- Three a year, for a twin-hull survey boat: the piece closes the front of the space between deck and tunnel roof, and ties the bows together.
- Datum: the deck's front lower edge on the centreline; y aft, z up.
- Deck underside: z = 0. Tunnel roof: 4 mm thick, underside at z = -39, front edge at y = 40; it needs a glued lap.
- Hull faces: 302 mm to each side at the datum edge, closing in by 0.21 mm per mm aft. They also lean with the raked bow.
- Waves strike it from ahead and below.
- Someone will lift the boat here: 200 N upwards at the middle.

A plywood box would need four strips and leave end grain facing the waves. A solid strip does it in one piece. I choose cedar, because it is light and glues well, and saw it to a constant section 55 mm wide and 39 mm deep.

The front face slopes aft by 30° towards the bottom, so waves are turned under the tunnel instead of meeting a flat wall. That leaves an underside 17.5 mm wide. Behind it a rebate, 15 mm wide and 4 mm high, laps over the roof's front edge and gives the glue an area to hold.

Strength is ample. Counting only a 17.5 mm wide core, 200 N over 604 mm gives 30 N m / 4,436 mm³ = 7 MPa.

Each end takes one compound cut, mitred and bevelled to the hull, so it beds flat against the skin.

CAD program (build123d, mm):

```python
"""Bridge beam."""

import math
from build123d import *

def sin(angle):
    return math.sin(math.radians(angle))


def cos(angle):
    return math.cos(math.radians(angle))


def tan(angle):
    return math.tan(math.radians(angle))


SIDES = (1, -1)  # port, starboard
BOW = -850
KEEL, DRAFT = 145, 90
WATER = KEEL + DRAFT
DECK, TUNNEL = WATER + 145, WATER + 100  # top of the deck, underside of the tunnel roof
HULL_X, HULL_W = 345, 200  # centre line and width of a hull
STEM_W, STEM_RAKE = 14, 17
ENTRY, ENTRY_FLAT = 14, 100  # half angle of a bow, and its straight length
RUN_Y, RUN, RUN_R = 150, 5.5, 7000  # the sides close in toward the transom
SKIN = 4
PANEL = 6
BRIDGE_Y, BRIDGE_RAKE = -695, 30
BEAM_W, BEAM_REBATE = 55, 15
DECK_UNDER = DECK - PANEL
ENTRY_R = ((HULL_W - STEM_W) / 2 - ENTRY_FLAT * sin(ENTRY)) / (1 - cos(ENTRY))
SHOULDER = ENTRY_FLAT * cos(ENTRY) + ENTRY_R * sin(ENTRY)  # from the stem, square to it, to the full width


def half_width(y, z, inset=0):
    """Half the width of a hull, inset from its skin."""
    v = (y - BOW) * cos(STEM_RAKE) + (z - DECK) * sin(STEM_RAKE)
    if v < SHOULDER - (ENTRY_R - inset) * sin(ENTRY):
        return STEM_W / 2 + v * tan(ENTRY) - inset / cos(ENTRY)
    if v < SHOULDER:
        return HULL_W / 2 - ENTRY_R + math.sqrt((ENTRY_R - inset) ** 2 - (SHOULDER - v) ** 2)
    bent = min(max(y - RUN_Y, 0), (RUN_R - inset) * sin(RUN))
    return HULL_W / 2 - RUN_R + math.sqrt((RUN_R - inset) ** 2 - bent**2) - max(y - RUN_Y - bent, 0) * tan(RUN)


def skin_normal(y, z):
    """The outward normal of a hull's skin on its +x side."""
    v = (y - BOW) * cos(STEM_RAKE) + (z - DECK) * sin(STEM_RAKE)
    if v > SHOULDER:
        angle = min(RUN, math.degrees(math.asin(max(y - RUN_Y, 0) / RUN_R)))
        return Vector(cos(angle), sin(angle), 0)
    angle = min(ENTRY, math.degrees(math.asin((SHOULDER - v) / ENTRY_R)))
    return Vector(cos(angle), -sin(angle) * cos(STEM_RAKE), -sin(angle) * sin(STEM_RAKE))


BEAM_DEPTH = DECK_UNDER - TUNNEL
BEAM_SECTION = [(0, 0), (BEAM_DEPTH * tan(BRIDGE_RAKE), -BEAM_DEPTH), (BEAM_W - BEAM_REBATE, -BEAM_DEPTH),
                (BEAM_W - BEAM_REBATE, SKIN - BEAM_DEPTH), (BEAM_W, SKIN - BEAM_DEPTH), (BEAM_W, 0)]
BEAM_MIDDLE = (BRIDGE_Y + BEAM_W / 2, DECK_UNDER - BEAM_DEPTH / 2)
BEAM_NORMAL = skin_normal(*BEAM_MIDDLE)
BEAM_END = HULL_X - half_width(*BEAM_MIDDLE) - (BEAM_NORMAL.Y * BEAM_W - BEAM_NORMAL.Z * BEAM_DEPTH) / (2 * BEAM_NORMAL.X)  # at its top front edge

with BuildPart() as beam:
    with BuildSketch(Plane.YZ):
        Polygon(*BEAM_SECTION, align=None)
    extrude(amount=HULL_X, both=True)
    for s in SIDES:
        split(bisect_by=Plane((s * BEAM_END, 0, 0), z_dir=(s * BEAM_NORMAL.X, -BEAM_NORMAL.Y, -BEAM_NORMAL.Z)), keep=Keep.BOTTOM)

result = beam.part
```
